- The underside of the middle 840 mm of an unmanned aircraft's wing. It closes the wing against twisting and gives it its shape.
- Datum: x from the middle, u aft from a line 0.8 ahead of the leading edge, in mm.
- Outer line, from the trailing edge at u 405: flat for 360, then a 100 radius through 15°, 9 straight, and a 13 radius up to the leading edge, where the upper skin begins.
- It is glued to ribs, edge strips and plates inside, and sits on the pod in the middle.
- Passing through it: M6 wing screws at x ±116, u 80 and 320; 6 mm dowels at x ±116, u 100; heads of M5 boom screws, 8.5 across, at x ±350, u 185 and 310; M5 panel screws at x ±394, u 202; a bunch of five leads at x −41, u 139.
- Outdoors, painted. Low weight matters. 60 a year.

A closed skin resists twist with very little thickness, so 0.8 mm birch aircraft plywood is enough on close ribs. Most of the surface is flat, and the rest curves only one way. The skin can therefore be cut from a flat sheet and needs no mould, only a bending form.

The tight place is the nose. Bending 0.8 mm round a 13 mm radius stretches the face by about 0.4 / 12.6, or 3%, so the sheet is steamed first. It ends at the leading edge, where the upper skin takes over, so neither skin has to go right round.

All 13 holes are placed in the flat blank by laser. The wing screws and dowels get 6.6 mm. The boom screws get 10.5 mm, because their heads seat deeper inside the wing. The leads share one 30 mm hole.

The part in CadQuery (millimetres):

```python
"""Centre lower skin."""

import math
import cadquery as cq

SKIN = 0.8  # birch aircraft plywood
CLEAR = {3: 3.4, 4: 4.5, 5: 5.5, 6: 6.6, 8: 8.2}  # clearance holes
WING_Y = 1115
CHORD = 405
CENTRE_HALF = 420  # joint between centre wing and outer panels
WING_SECTION = ((CHORD, 0), 180, ((360, 100, 15), (9, 13, 109), (5, 45, 39), (18.5, 220, 20), (19, 620, 13), (129.1, 0, 0)))
CABLE_WAY = (143, 40)
WING_BOLT_X = 116
WING_BOLT_U = (80, 320)
WING_PIN_U = 100
TONGUE_U = 202
TONGUE_SCREW_X = 394
BOOM_X = 350
BOOM_BOLT_Y = (1300, 1425, 2172)
BOARD_AT = (-45, 1066)
BOARD_PLUGS = {"steering": (-36, 8), "trigger": (-20, 8), "wing": (4, 9.5), "throttle": (26, 9.5), "signals": (0, 25)}
WING_LEADS_X = BOARD_AT[0] + BOARD_PLUGS["wing"][0]  # they leave the wing here


def sin(degrees):
    return math.sin(math.radians(degrees))


def cos(degrees):
    return math.cos(math.radians(degrees))


def trace(section, inset=0.0, steps=2):
    """The points of each straight and arc of a section, inset toward its inside."""
    (u, w), heading, runs = section
    inward = lambda h: cq.Vector(sin(h), -cos(h))
    here, out = cq.Vector(u, w), []
    for straight, radius, turn in runs:
        there = here + cq.Vector(cos(heading), sin(heading)) * straight
        out.append([here + inward(heading) * inset, there + inward(heading) * inset])
        here = there
        if turn:
            centre = here + inward(heading) * radius
            out.append([centre - inward(heading - turn * k / steps) * (radius - inset) for k in range(steps + 1)])
            heading -= turn
            here = centre - inward(heading) * radius
    return out


def sheet_profile(section, thickness):
    """A sheet of that thickness which follows the section on its inside."""
    outer = trace(section)
    inner = [run[::-1] for run in reversed(trace(section, thickness))]
    start, turn_back = outer[0][0], inner[0][0]
    profile = cq.Workplane("YZ").moveTo(start.x, start.y)
    for run in [*outer, [outer[-1][-1], turn_back], *inner]:
        if len(run) == 2:
            profile = profile.lineTo(run[1].x, run[1].y)
        else:
            profile = profile.threePointArc(run[1], run[2])
    return profile.close()


NOSE_TURN = 90 - WING_SECTION[2][0][2]  # of the nose's arc, up to the leading edge, where the two skins meet
LOWER_SKIN = (*WING_SECTION[:2], (WING_SECTION[2][0], (*WING_SECTION[2][1][:2], NOSE_TURN)))


def lower_skin_holes():
    """x, u and diameter."""
    out = [(WING_LEADS_X, CABLE_WAY[0] - 4, 30)]
    for side in (1, -1):
        out += [(side * WING_BOLT_X, u, CLEAR[6]) for u in (*WING_BOLT_U, WING_PIN_U)]
        out += [(side * BOOM_X, y - WING_Y, 10.5) for y in BOOM_BOLT_Y[:2]] + [(side * TONGUE_SCREW_X, TONGUE_U, CLEAR[5])]
    return out


skin = sheet_profile(LOWER_SKIN, SKIN).extrude(CENTRE_HALF, both=True)
for x, u, d in lower_skin_holes():
    skin = skin.cut(cq.Workplane("XY", origin=(x, u, -1)).circle(d / 2).extrude(5))

result = skin
```
